The wheel of a jack's worm drive turns a ball nut and carries the whole lifting load between two thrust bearings. Heights are from the worm's axis.

- Worm: steel, single-start, right-hand, module 2.5, 20°, 30 mm pitch and 35 mm tip diameter, 47 mm away. Ratio 24:1, backlash 0.2 mm.
- Thrust bearings: 50 mm bore, 70 mm outside, 14 mm thick, bearing on the wheel at 14 mm above and below.
- Journal bores: 40 mm, from 40 to 30 mm below; 50 mm, from 28.5 mm above upward. Grease must not leak down through the lower one.
- Ball nut: M40 × 1.5 nose, 18 mm long, shoulder at 42 mm above, tightened to 250 N m and secured.
- A 25 mm screw passes through, guided by a pressed-in bush, 32.06 × 12 mm.
- Loads: 79 N m, 17.8 kN either way along the axis, 2.8 kN sideways; triple when stalled; 63 rpm.
- 600 wheels a year.

Aluminium bronze runs well against a steel worm and is strong enough to carry the nut's thread, so teeth, journals and hub can be one piece. It is turned from cast tube, with both journals cut in one chucking, and the teeth are then milled.

The 24 teeth are 22 mm wide and hollowed to wrap the worm, which spreads the contact. Shoulders of 62 mm meet the thrust bearings.

The lower journal is 39.94 mm, with a groove for a 36 × 2 O-ring that keeps the grease in. The upper is 49.9 mm. Its extra play allows for the thin hub, about 5 mm round the nut, swelling as the nut is tightened.

A 41 mm hexagon above the lower journal holds the wheel against the 250 N m. Three M5 holes through the upper hub take set screws that lock the nut. Three shallow ways along the upper journal lead grease to the bearing. The bush sits at tooth level, where the wall is thickest.

The model, in build123d:

```python
"""Worm wheel."""

from math import acos, asin, cos, pi, radians, sin, sqrt, tan
from build123d import *

EDGE = 0.5
CHAMFER = 0.8
LEAD_IN_L = 1.5
CENTRES = 47
MODULE, TEETH, PRESSURE, BACKLASH = 2.5, 24, 20, 0.2
WORM_PITCH_D = 30
WORM_LEAD, CLEARANCE = pi * MODULE, MODULE / 4
WORM_TIP_D = WORM_PITCH_D + 2 * MODULE
WHEEL_PITCH_R, HOB_R = TEETH * MODULE / 2, WORM_TIP_D / 2 + CLEARANCE
THRUST_D = 50
CORD_GROOVE_W = 2.65
NOSE_D = 40
FLATS = 41
SET_D = 5
SET_L = 6
SET_SCREWS = 3
WHEEL_OD, THROAT_R, FACE_W, SHOULDER_D, SHOULDER_Z, SEAT_L = 70, 13, 22, 62, 14, 6
HUB_LOW, HUB_TOP, WHEEL_BORE, NOSE_BORE_L, SET_Z = -39.5, 42, 29, 22, 28
LOW_BORE, TOP_BORE, LOW_PLAY, TOP_PLAY = 40, 50, 0.06, 0.1  # the upper journal swells when the nut is tightened in it
HUB_GROOVE_D, HUB_CORD_Z = 36.6, -36.5  # O-ring 36 x 2, which shuts the gear case below
HEX_D, HEX_Z = 48, -27.5  # the hexagon that holds the wheel while the nut is tightened
WAY_D, WAY_DEPTH = 5, 1  # grease ways along the upper journal, to the thrust bearing
BUSH_OD = 32
BUSH_L = 12
BUSH_Z, BUSH_ENTRY_D = -FACE_W / 2, 33
UP = (Align.CENTER, Align.CENTER, Align.MIN)
WAYS = [place.position for place in PolarLocations((TOP_BORE + WAY_D) / 2 - WAY_DEPTH, SET_SCREWS, 180 / SET_SCREWS)]


def turned(outline):
    """Revolves an outline of (radius, z) about Z; a third number rounds that corner."""
    with BuildPart() as part:
        with BuildSketch(Plane.XZ) as section:
            Polygon(*[corner[:2] for corner in outline], align=None)
            for r, z, radius in (corner for corner in outline if len(corner) == 3):
                fillet(section.vertices().sort_by_distance((r, z))[0], radius)
        revolve(axis=Axis.Z)
    return part.part


def ring(bore, outside, width, edge=0):
    with BuildPart() as part:
        Cylinder(outside / 2, width, align=UP)
        Hole(bore / 2)
        if edge:
            chamfer(part.edges().filter_by(GeomType.CIRCLE), edge)
    return part.part


def gap_flank(z, r, side):
    """The point at level z and radius r to which a hob of the worm's form, rolling with the wheel, clears a tooth gap."""
    angles = []
    for hob_r in (HOB_R - step / 10 for step in range(60)):
        y = CENTRES - sqrt(hob_r ** 2 - z ** 2)
        if y <= r:
            half = WORM_LEAD / 4 + BACKLASH / 2 - (hob_r - WORM_PITCH_D / 2) * tan(radians(PRESSURE))
            lean = side * MODULE / 2 * asin(z / hob_r)
            angles.append(abs(acos(y / r) - sqrt(r ** 2 - y ** 2) / WHEEL_PITCH_R) + (half + lean) / WHEEL_PITCH_R)
    return r * cos(max(angles)), side * r * sin(max(angles))


def tooth_gap():
    """A gap with a round root on +X, wrapped round the worm."""
    with BuildPart() as gap:
        for z in (k * (FACE_W + 1) / 6 for k in range(-3, 4)):
            root = CENTRES - sqrt(HOB_R ** 2 - z ** 2)
            lower, upper = ([gap_flank(z, root + CLEARANCE + k * MODULE / 2, side) for k in range(5)] for side in (-1, 1))
            points = [*lower[::-1], (root, (lower[0][1] + upper[0][1]) / 2), *upper]
            with BuildSketch(Plane.XY.offset(z)):
                with BuildLine():
                    add(Edge.make_spline(points, parameters=range(len(points))))
                    Polyline(upper[-1], (root + 3 * MODULE, 0), lower[-1])
                make_face()
        loft()
    return gap.part


def wheel_outlines():
    """The wheel's upper side, lower side and bore as (radius, z), each from the top down."""
    seat, shoulder, top, low = THRUST_D / 2, SHOULDER_D / 2, (TOP_BORE - TOP_PLAY) / 2, (LOW_BORE - LOW_PLAY) / 2
    step, end = [(seat, SHOULDER_Z), (shoulder, SHOULDER_Z), (shoulder, FACE_W / 2), (WHEEL_OD / 2, FACE_W / 2)], SHOULDER_Z + SEAT_L
    floor, entry, bush = HUB_TOP - NOSE_BORE_L, BUSH_ENTRY_D / 2, BUSH_OD / 2
    return ([(top - CHAMFER, HUB_TOP), (top, HUB_TOP - CHAMFER), (top, end + EDGE), (seat, end), *step],
            [*[(r, -z) for r, z in step[::-1]], (seat, 1 - end), (HEX_D / 2, -end), (HEX_D / 2, HEX_Z), (low, HEX_Z),
             (low, HUB_LOW + EDGE), (low - EDGE, HUB_LOW)],
            [(NOSE_D / 2, HUB_TOP), (NOSE_D / 2, floor), (entry, floor), (entry, BUSH_Z + BUSH_L + LEAD_IN_L), (bush, BUSH_Z + BUSH_L),
             (bush, BUSH_Z), (WHEEL_BORE / 2, BUSH_Z), (WHEEL_BORE / 2, HUB_LOW)])


upper, lower, bore = wheel_outlines()
gap = tooth_gap()
with BuildPart() as wheel:
    add(turned(upper + lower + bore[::-1]))
    Torus(CENTRES, THROAT_R, mode=Mode.SUBTRACT)
    with PolarLocations(0, TEETH, 180 / TEETH):
        add(gap, mode=Mode.SUBTRACT)
    with Locations((0, 0, HUB_CORD_Z - CORD_GROOVE_W / 2)):
        add(ring(HUB_GROOVE_D, LOW_BORE, CORD_GROOVE_W), mode=Mode.SUBTRACT)
    with BuildSketch(Plane.XY.offset(-SHOULDER_Z - SEAT_L)):
        Circle(SHOULDER_D / 2)
        RegularPolygon(FLATS / 2, 6, major_radius=False, mode=Mode.SUBTRACT)
    extrude(amount=HUB_LOW, mode=Mode.SUBTRACT)
    with Locations([(way.X, way.Y, SHOULDER_Z + SEAT_L) for way in WAYS]):
        Cylinder(WAY_D / 2, HUB_TOP, align=UP, mode=Mode.SUBTRACT)
    with Locations((0, 0, SET_Z)), PolarLocations(TOP_BORE / 2, SET_SCREWS):
        Cylinder(SET_D / 2, 2 * SET_L, rotation=(0, 90, 0), mode=Mode.SUBTRACT)

result = wheel.part
```
